- Short shaft in a robot's wrist that joins a mitre gear to a belt pulley: 1.4 N m peak, 3,000 rpm, 88 N belt pull.
- On it, in order from the gear's inner end (datum): gear with shim, 12 long (with a 0.5 shim; it is picked from 0.2 to 0.8 to set the mesh); bearing 6; spacer 26; bearing 6; pulley, 12 long where it is clamped. All have 10 mm bores.
- Gear and pulley have keyways for 3 x 3 x 8 keys, which sit 1.8 deep in the shaft.
- The whole stack must be clamped endwise, and undone from the pulley's side with a hand key. An end washer 4.3 x 12 x 2 is to hand.
- Another shaft, Ø20, crosses in front of the gear, its surface 6 mm from the datum.
- Grease at the gear, dry at the pulley.
- Make 300 a year.

One screw should hold five parts, so the shaft has a head at the gear's end and a thread at the other. The head is 13 mm across and only 2 mm thick, which leaves 4 mm to the crossing shaft.

The stack is 12 + 6 + 26 + 6 + 12 = 62 mm, or 61.7 mm with the thinnest shim. Each bearing may also be 0.12 mm narrow, which brings the shortest stack to 61.46 mm. A shaft 61.5 mm long under its head would stand 0.04 mm proud of that and leave the stack loose. So the shaft is 61 mm long there: even the shortest stack stands 0.46 mm beyond it, and the washer presses on the pulley and not on the shaft's end. An M4 thread 10 mm deep takes the screw.

It is turned and tapped from C45 bar in one go, with a plain 10 mm diameter from head to end, since every bore is the same. Two seats, 3 wide, 8 long and 1.8 deep, are then milled on one side, in the middle of the gear and of the pulley. At 1.4 N m the torsion in a 10 mm shaft is about 7 MPa, so hardening isn't needed. Oil protects it.

The model, in build123d:

```python
"""J5 cross shaft. z = 0 is where the gear's shim meets the first bearing; the gear's inner end, the datum, is at z = -12."""

import math
from typing import NamedTuple
from build123d import *

PITCHES = {3: 0.5, 4: 0.7, 5: 0.8, 6: 1, 8: 1.25, 10: 1.5, 16: 2, 12: 1, 14: 1, 17: 1, 23: 1, 28: 1}  # metric coarse, then the fine threads of unions and plugs
TAP_DRILL = {3: 2.5, 4: 3.3, 5: 4.2, 6: 5, 8: 6.8, 10: 8.5, 16: 14, 9.73: 8.8}
G18_PITCH = 0.907
LEAD = 0.5  # lead-in chamfer of bores and spigots
KEY_W = 3
KEY_L = 8
KEY_SEAT = 1.8
AXES = {"X": Vector(1, 0, 0), "Y": Vector(0, 1, 0), "Z": Vector(0, 0, 1)}


class Holes(NamedTuple):
    """Like holes in one face, which looks along `side` and lies at `level`; spots are on the other two axes."""
    side: str
    level: float
    spots: list
    d: float
    depth: float
    kind: str = "drill"  # drill, blind, ream or tap (both blind), ream through or tap through
    sink: float = 0  # counterbore or countersink
    sink_depth: float = 0  # 0 for a countersink
    beyond: float = 0  # a port is drilled on by this much
    frame: Location = Location()  # where these axes lie in the piece, for a slanted face

    @property
    def out(self):
        return (Rot(*self.frame.orientation) * Pos(AXES[self.side[1]])).position * (1 if self.side[0] == "+" else -1)

    @property
    def points(self):
        k = "XYZ".index(self.side[1])
        return [(self.frame * Pos(*spot[:k], self.level, *spot[k:])).position for spot in self.spots]

    @property
    def pitch(self):
        return PITCHES.get(self.d, G18_PITCH)

    @property
    def drilled(self):
        """A blind thread is drilled three pitches deeper."""
        return self.depth + 3 * self.pitch * (self.kind == "tap") + self.beyond

    def seats(self, lift=0):
        """Where the screw heads bear, `lift` above the face or the counterbore's floor."""
        return [Plane(p + self.out * (lift - self.sink_depth), z_dir=self.out).location for p in self.points]

    def backs(self, lift=0):
        """Where they bear at the holes' far end."""
        return [Plane(p - self.out * (self.depth + lift), z_dir=-self.out).location for p in self.points]


def polar(r, angle, centre=(0, 0)):
    return centre[0] + r * math.cos(math.radians(angle)), centre[1] + r * math.sin(math.radians(angle))


def ring(pcd, count, start=0, centre=(0, 0)):
    return [polar(pcd / 2, start + 360 * k / count, centre) for k in range(count)]


MITRE_L = 12
B6900 = (10, 22, 6)


class Cartridge(NamedTuple):
    """Bearing housing of a mitre gear's shaft; z = 0 is its end at the gear."""
    body: float
    length: float
    flange: float
    flange_z: float
    flange_t: float
    pcd: float
    screw: float
    first: float = 0

    @property
    def bolts(self):
        return ring(self.pcd, 4, self.first)


J5_CARTRIDGE = Cartridge(46, 38, 60, 26, 6, 53, 3, 45)
SHAFT_HEAD = 13
SHAFT_HEAD_T = 2
SHAFT_NOSE = 11  # 1 less than the pulley's clamped length, so that the washer bears on the pulley even with the thinnest shim and narrow bearings


def section(profile, plane=Plane.XZ):
    """Half the section of a round piece from (diameter, z); a third number is the radius of the arc that leads there."""
    with BuildSketch(plane) as sketch:
        with BuildLine():
            for a, b in zip(profile, [*profile[1:], profile[0]]):
                ends = (a[0] / 2, a[1]), (b[0] / 2, b[1])
                RadiusArc(*ends, b[2]) if len(b) > 2 else Line(*ends)
        make_face()
    return sketch.sketch


class Round(NamedTuple):
    """A turned shape: outside and bore, each as (diameter, z) with z rising."""
    outside: list
    bore: list = []

    def revolve(self):
        inner = self.bore or [(0, self.outside[0][1]), (0, self.outside[-1][1])]
        revolve(section([*self.outside, *inner[::-1]]), Axis.Z)


def steps(*lands, inside=False, edge=LEAD):
    """A stepped outside or bore from z, diameter, z, diameter, ... z, with a chamfer on each edge that stands out."""
    zs, ds, way, points = lands[::2], lands[1::2], (-1 if inside else 1), []
    for k, d in enumerate(ds):
        before, after = [way * (d - ds[j]) if 0 <= j < len(ds) else 99 for j in (k - 1, k + 1)]
        points += [(d - 2 * way * edge, zs[k]), (d, zs[k] + edge)] if before > 2.5 * edge else [(d, zs[k])]
        points += [(d, zs[k + 1] - edge), (d - 2 * way * edge, zs[k + 1])] if after > 2.5 * edge else [(d, zs[k + 1])]
    return points


def drill(*patterns):
    """Cuts patterns of holes; a thread is drawn at its major diameter."""
    for holes in patterns:
        with Locations(*holes.seats(holes.sink_depth)):
            if holes.kind == "tap":
                Cylinder(TAP_DRILL[holes.d] / 2, holes.drilled, align=DOWN, mode=Mode.SUBTRACT)
            Cylinder(holes.d / 2, holes.depth, align=DOWN, mode=Mode.SUBTRACT)
            if holes.sink_depth:
                Cylinder(holes.sink / 2, holes.sink_depth, align=DOWN, mode=Mode.SUBTRACT)
            elif holes.sink:
                Cone(holes.d / 2, holes.sink / 2, (holes.sink - holes.d) / 2, align=DOWN, mode=Mode.SUBTRACT)


DOWN = (Align.CENTER, Align.CENTER, Align.MAX)


def key_seats(*seats, width=KEY_W, length=KEY_L, depth=KEY_SEAT):
    """Seats for parallel keys on the +x side of a shaft, each (shaft diameter, middle)."""
    for d, z in seats:
        with BuildSketch(Plane.YZ.offset(d / 2 - depth)) as seat:
            with Locations((0, z)):
                SlotOverall(length, width, rotation=90)
        extrude(seat.sketch, width, mode=Mode.SUBTRACT)


def end_tap(shape):
    return Holes("+Z", shape.outside[-1][1], [(0, 0)], 4, 10, "tap")


def cross_shaft(cartridge):
    """Head, mitre gear, two bearings and a pulley, drawn together by an end screw."""
    return Round(steps(-MITRE_L - SHAFT_HEAD_T, SHAFT_HEAD, -MITRE_L, B6900[0], cartridge.length + SHAFT_NOSE, edge=0.3))


def cross_keys(cartridge):
    return [(B6900[0], -MITRE_L / 2), (B6900[0], cartridge.length + 6)]


cartridge = J5_CARTRIDGE

with BuildPart() as shaft:
    cross_shaft(cartridge).revolve()
    key_seats(*cross_keys(cartridge))
    drill(end_tap(cross_shaft(cartridge)))

result = shaft.part
```
